To open a freely swinging cabinet door, a finger needs a hold in an opening through its 3 mm skin, and the opening must be closed behind so that the bag inside stays hidden. The opening is 42 mm wide, 100 mm tall on the latch side and 68 mm on the hinge side, with 5 mm corners; from its centre, two bosses stand 58 mm above and below, ending 14 mm behind the door's face with 2.8 mm pilots for 3.5 x 13 mm screws. The latch's housing begins 29 mm to one side and the bag 34 mm behind the face; a few newtons move the door, and 12,000 pieces are needed a year.

A cup fitted from behind closes the opening and gives the finger a pocket. It is a small polypropylene moulding.

A back plate 44 x 130 mm and 3 mm thick bears on the two bosses, with 3.8 mm holes for the screws. It reaches 22 mm towards the latch, 7 mm short of the housing. Its back is 17 mm behind the door's face, well clear of the bag.

From the plate rises a 2 mm wall that follows the opening's outline with 0.2 mm of play at its foot, which the draft widens to 0.3 mm at the skin, and ends 0.5 mm proud of the face, so the finger meets a moulded lip and not the skin's cut edge. The pocket is 14.5 mm deep.

The wall has draft and no undercut, which keeps the mould to two halves. The finger therefore draws the door by pressing on the cup's side. For so light a door that should do, but it needs a trial with wet gloves.

CAD program (OpenSCAD, mm):

```openscad
/*
Door pull, placed as in the door.

x runs from the door's pivot axis towards the latch, y along the door's height
and z outward. The opening's centre is at x = 301, y = 0, the door's face at z = 9.5.
*/

$fn = 96;

DRAFT = 0.5;
DOOR_FACE = 9.5;
PULL_X = 301;
PULL_W = 42;
PULL_SCREW = 58;
PULL_Z = -4.5;
PULL_T = 3;
SIDES = [-1, 1];

PULL_R = 5;
PLATE_R = 8;
eps = 0.01;

PULL_SCREWS = [for (s = SIDES) [0, s * PULL_SCREW]];
PULL_H = DOOR_FACE + 0.5 - PULL_Z;

// How far a drafted wall leans over a height h
function lean(h) = h * tan(DRAFT);

// Centres of the corner arcs; the pull is 34 high each way at the pivot side, 50 at the latch side
slope = (50 - 34) / PULL_W;
pull_corners = [
    for (sx = SIDES, sy = SIDES)
        let (x = sx * (PULL_W / 2 - PULL_R))
        [x, sy * ((34 + 50) / 2 + slope * x - PULL_R * sqrt(1 + slope * slope))]
];
plate_corners = [
    for (sx = SIDES, sy = SIDES)
        [sx * ((PULL_W + 2) / 2 - PLATE_R), sy * (PULL_SCREW + 7 - PLATE_R)]
];

// Rounded block with drafted walls, corner radius r1 at the bottom and r2 at the top
module drafted(corners, h, r1, r2) {
    hull()
        for (p = corners)
            translate(p) cylinder(h = h, r1 = r1, r2 = r2);
}

module plate() {
    translate([0, 0, PULL_Z - PULL_T])
        drafted(plate_corners, PULL_T, PLATE_R, PLATE_R - lean(PULL_T));
}

module pull() {
    r = PULL_R - 0.2;
    translate([0, 0, PULL_Z])
        drafted(pull_corners, PULL_H, r, r - lean(PULL_H));
}

// Narrows towards its floor
module pocket() {
    r = PULL_R - 2.2;
    translate([0, 0, PULL_Z])
        drafted(pull_corners, PULL_H + eps, r - lean(PULL_H), r + lean(eps));
}

translate([PULL_X, 0, 0])
    difference() {
        union() {
            plate();
            pull();
        }
        pocket();
        for (p = PULL_SCREWS)
            translate([p[0], p[1], PULL_Z - PULL_T - eps])
                cylinder(h = PULL_T + 2 * eps, d = 3.8);
    }
```
